Coupling rods in the robot's legs need pins to run on. Each pin stands on the outer face of a fork's cheek, in an aluminium hub that is flush there. That face is the datum.

The hub offers a 7 mm seat, 1.6 mm deep with a 0.4 mm lead-in, and an M4 thread below it. The metal round the seat is 11 mm across. The rod has a polymer bush of 6 mm bore; rod and bush flange are 5 mm thick together. The rod's inner face should run 4.5 mm above the cheek. A 2 mm thick tie with 4.2 mm holes joins the outer ends of two neighbouring pins and keeps the rods on.

The rod swings to and fro with each step, without lubrication. It pulls sideways with about 155 N in walking and 490 N when the servo stalls, 6.5 mm above the cheek. We need 72 a year.

At stall the pull tips the post with 490 × 6.5 = 3.2 N m. A bare stud would bend at its thread. I make the post a sleeve, 11.2 mm long, and clamp it with an M4 screw through a 4.2 mm bore.

The collar, 10 mm across and 4.4 mm high, sets the rod's height and spreads the clamping on the hub. Tightened to 1.5 N m, the screw gives about 1.5 / (0.2 × 0.004) = 1,900 N. On a ring from 7.8 to 10 mm the joint starts to open at about 3.8 N m, so it stays shut at stall.

The spigot, 6.94 mm, locates the post and is 0.1 mm shorter than its seat, so the collar always bears. The journal is 5.92 mm, with 0.08 mm of play in the bush, and 5.3 mm long, which leaves the rod 0.3 mm of end float under the tie.

303 stainless turns easily and needs no plating where the dry bush runs. Every diameter comes from one chucking on the lathe.

The part in build123d (millimetres):

```python
"""Crank post."""

from functools import cache
from build123d import *

SPIGOT_D, SPIGOT_L, COLLAR_D, COLLAR_L, JOURNAL_D, JOURNAL_L, POST_BORE = 7, 1.5, 10, 4.4, 6, 5.3, 4.2  # spigot, journal and bore
JOURNAL_PLAY = 0.08
SPIGOT_PLAY = 0.06


def outline(*points, radius=0):
    """A polygon, its corners rounded."""
    if sum(a[0] * b[1] - b[0] * a[1] for a, b in zip(points, points[1:] + points[:1])) < 0:
        points = points[::-1]
    with BuildSketch() as shape:
        Polygon(*points, align=None)
        if radius:
            fillet(shape.vertices(), radius)
    return shape.sketch


POST_PROFILE = [  # radius, height over the cheek
    (SPIGOT_D / 2 - 0.4, -SPIGOT_L), ((SPIGOT_D - SPIGOT_PLAY) / 2, 0.4 - SPIGOT_L), ((SPIGOT_D - SPIGOT_PLAY) / 2, 0),
    (COLLAR_D / 2, 0), (COLLAR_D / 2, COLLAR_L), ((JOURNAL_D - JOURNAL_PLAY) / 2, COLLAR_L),
    ((JOURNAL_D - JOURNAL_PLAY) / 2, COLLAR_L + JOURNAL_L - 0.3), ((JOURNAL_D - JOURNAL_PLAY) / 2 - 0.3, COLLAR_L + JOURNAL_L),
]


def post(profile):
    with BuildPart() as pin:
        with BuildSketch(Plane.XZ):
            add(outline((POST_BORE / 2, profile[0][1]), *profile, (POST_BORE / 2, profile[-1][1])))
        revolve(axis=Axis.Z)
    return pin.part


@cache
def make_crank_post():
    """The pin on a fork that a rod's bush runs on, clamped by a screw through it at 1.5 N m."""
    return post(POST_PROFILE)


result = make_crank_post()
```
